A carrying handle for a 5 l waste canister, to be fitted without tools or loose parts. Measures are from the axis of the canister's two trunnions and from the middle between them.
- Trunnions: 10 mm thick, free from 52.6 to 56.9 mm either side of the middle. Beyond that a tapered head, 11.2 mm at its widest, keeps the handle on.
- Screw cap between them: 102 mm across, top 38.5 mm above the axis. A hose elbow on it reaches 50.5 mm above.
- A hand must fit between elbow and grip when the handle is up. Let go, the handle folds down onto the canister's shoulder, 9.5 mm below the axis.
- Load: the full canister, 60 N, through the grip.
- Contact with spilled buffer and disinfectant.
- 1,500 a year.

The handle must spring over two headed trunnions and then carry 60 N. Polypropylene does both: it flexes without cracking and resists the liquids. It is injection moulded as one U-shaped strap, 14 mm wide and 3.5 mm thick.

The legs stand 106 mm apart inside, 2 mm clear of the cap on each side. The eyes are 10.5 mm, drilled after moulding. They turn freely on the 10 mm trunnions but are 0.7 mm smaller than the heads, so they stay on once forced over the taper.

The grip's inner face is 80 mm from the axis, which leaves 29.5 mm over the elbow for the fingers.

A thin strap alone would sag, so a 3 mm rib follows its outside and is deepest, 8 mm, along the grip. Taken as a simple beam with the whole load in the middle, the grip sees 60 x 109.5 / 4 = 1,640 N mm, or about 18 MPa, against roughly 30 MPa yield. The stiff corners lower that further.

The model, in build123d:

```python
"""Canister handle."""

from collections import namedtuple
from build123d import *

CUT, KEEP = Mode.SUBTRACT, Mode.INTERSECT
THREAD_PITCH = {3: 0.5, 4: 0.7, 6: 1}
DRAFT = 1
CAN_L = 195
BAIL_HALF = 53
BAIL_T = 3.5
BAIL_W = 14
EYE_R = 8.5
BAIL_REACH = 80
BAIL_CORNER = 20
BAIL_RIB = 8
EYE_D = 10.5
Bore = namedtuple("Bore", "at along d depth tap ream flat", defaults=(0, 0, False))


def drilled(bores):
    cuts = [(b, b.ream or b.d - bool(b.tap) * THREAD_PITCH.get(b.d, 0), b.depth) for b in bores] + [(b, b.d, b.tap) for b in bores if b.tap]
    return [Solid.make_cylinder(d / 2, depth, Plane(origin=b.at, z_dir=b.along)) for b, d, depth in cuts]


EYE_BORES = [Bore((side * (BAIL_HALF + BAIL_T), 0, 0), (-side, 0, 0), EYE_D, BAIL_T + 1) for side in (-1, 1)]


def handle_moulding():
    with BuildPart() as bail:
        with BuildSketch():  # the strap
            RectangleRounded(2 * (BAIL_HALF + BAIL_T), 2 * (BAIL_REACH + BAIL_T), BAIL_CORNER + BAIL_T)
            RectangleRounded(2 * BAIL_HALF, 2 * BAIL_REACH, BAIL_CORNER, mode=CUT)
        extrude(amount=EYE_R + 1, both=True, taper=DRAFT)
        with BuildSketch():  # the rib, deepest along the grip
            RectangleRounded(2 * (BAIL_HALF + BAIL_T + 2), 2 * (BAIL_REACH + BAIL_T + BAIL_RIB), BAIL_CORNER + BAIL_RIB)
            RectangleRounded(2 * BAIL_HALF + BAIL_T, 2 * BAIL_REACH + BAIL_T, BAIL_CORNER + BAIL_T / 2, mode=CUT)
            split(bisect_by=Plane.XZ.offset(-EYE_R), keep=Keep.BOTTOM)
        extrude(amount=1.5, both=True)
        with BuildSketch(Plane.YZ):  # eyes and legs
            Circle(EYE_R)
            Rectangle(2 * BAIL_REACH, BAIL_W, align=(Align.MIN, Align.CENTER))
        extrude(amount=CAN_L / 2, both=True, mode=KEEP)
    return bail.part


with BuildPart() as handle:
    add(handle_moulding())
    add(drilled(EYE_BORES), mode=CUT)

result = handle.part
```
